We need the bar from which a filled glass column hangs above a fraction collector: 40 a year.

It spans two posts whose axes are 550 mm apart. Each post ends in a round head, 24 mm across, which will be cross-bored to suit your bar, up to 16 mm. A set screw from above holds the bar. Measured from the midpoint between the posts, the heads' outer faces are at ±287 mm. The left end should finish flush there. At the right end a 20 mm hand knob with an M5 stud 10 mm long is screwed in, and it must stand clear of the head.

A laboratory bosshead for rods up to 18 mm slides along the bar and may be clamped anywhere between the posts. The column weighs 50 N. More than 1 mm of sag would show. Buffers drip on it, and it is wiped down often.

Sag decides the diameter. With 50 N at the middle of 550 mm, a 14 mm steel bar bends 0.5 mm, half of what is allowed. The stress is 50 N x 550 mm / 4 on a section modulus of 269 mm³, or 26 MPa, so strength is no concern. A 14 mm bar also leaves 5 mm of metal on either side of its bore in the 24 mm head, and the bosshead takes it.

I choose solid bright bar in stainless 304 over tube. It gives the set screws something firm to bite on, and the knob's thread can be cut straight into its end.

The length is 585 mm: flush at the left and 11 mm beyond the right head, which keeps the knob clear. The M5 thread is 12 mm deep for the 10 mm stud. Sawing, one tapped hole and a polish finish the piece.

CAD program (OpenSCAD, mm):

```openscad
// Crossbar, drawn upright: its left end is on z = 0, and its right end, with the knob's thread, is at z = 585.

$fn = 96;

BAR_D = 14;
BAR_X = [-287, 298];
THREAD_D = 5;
THREAD_DEPTH = 12;
PITCH = 0.8;
CORE = 4.2;
eps = 0.01;

length = BAR_X[1] - BAR_X[0];

// A hole down from z = 0.
module bore(d, depth) {
    translate([0, 0, -depth])
        cylinder(d = d, h = depth + eps);
}

// A blind thread, drilled three pitches deeper.
module tap(d, depth) {
    bore(d, depth);
    bore(CORE, depth + 3 * PITCH);
}

difference() {
    cylinder(d = BAR_D, h = length);
    translate([0, 0, length])
        tap(THREAD_D, THREAD_DEPTH);
}
```
